Grease must stay in, and tinplate dust out, at the open end of a bell crank's hub on a robot arm. The hub's face is about 80 mm across, with a 55 mm bearing bore and three M4 threads on a 68 mm circle. Measured down from that face, a 37 mm retainer with a flush screw ends 3 mm deep, and the nearest bearing ring starts at 8 mm. Both turn slowly against the hub and must not be touched. The cover carries no load but may be knocked during cleaning, and fitters remove it to reach the bearing. The yearly need is 200.

With no load to carry, the cover only has to centre itself, close the bore and survive a knock. I turn it from 6061 and paint it; a lathe makes 200 a year without tooling.

A disc of 78 mm and 3 mm thick covers the face and stays just inside the hub's edge. A spigot of 54.88 mm enters the bore with about 0.1 mm of play, so it goes in by hand. It is masked for painting, as a coat of 0.05 mm a side would use up that play. It is 4 mm long, which ends well short of the bearing ring at 8 mm. A solid spigot of that length would hit the retainer, which stands 3 mm below the face. So it is hollowed to 49 mm, leaving a thin ring with 6 mm of air round the retainer.

Three 4.5 mm holes take the M4 screws, and the outer edge is chamfered by 0.6 mm.

The part in FreeCAD (millimetres):

```python
"""Crank cap."""

import math
import FreeCAD as App
import Part
from FreeCAD import Vector

CLEAR = {3: 3.4, 4: 4.5, 5: 5.5, 6: 6.6, 8: 9, 10: 11, 16: 18}
EASY = 0.12
TAPER_OD = 55  # 32006
CAP_T = 3
CRANK_HUB_R = 41
CRANK_CAP_PCD = 68


def ring(pcd, count, start=0):
    angles = [math.radians(start + 360 * k / count) for k in range(count)]
    return [Vector(pcd / 2 * math.cos(a), pcd / 2 * math.sin(a), 0) for a in angles]


def chamfered(shape, z, size):
    """The shape with its edges at height z chamfered."""
    return shape.makeChamfer(size, [e for e in shape.Edges if abs(e.CenterOfMass.z - z) < 1e-6])


CRANK_CAP_HOLES = ring(CRANK_CAP_PCD, 3, 90)

d = 2 * CRANK_HUB_R - 4
seat = TAPER_OD
reach = 4
pattern = CRANK_CAP_HOLES
m = 4

spigot, inside = (seat - EASY) / 2, seat / 2 - 3

plate = chamfered(Part.makeCylinder(d / 2, CAP_T), CAP_T, 0.6)
lip = chamfered(Part.makeCylinder(spigot, reach, Vector(0, 0, -reach)), -reach, 0.5)
lip = lip.cut(Part.makeCylinder(inside, reach + 2, Vector(0, 0, -reach - 1)))
lid = plate.fuse(lip).removeSplitter()

screws = [Part.makeCylinder(CLEAR[m] / 2, CAP_T + 2, p + Vector(0, 0, -1)) for p in pattern]
lid = lid.cut(screws)

result = lid
Part.show(result)
```
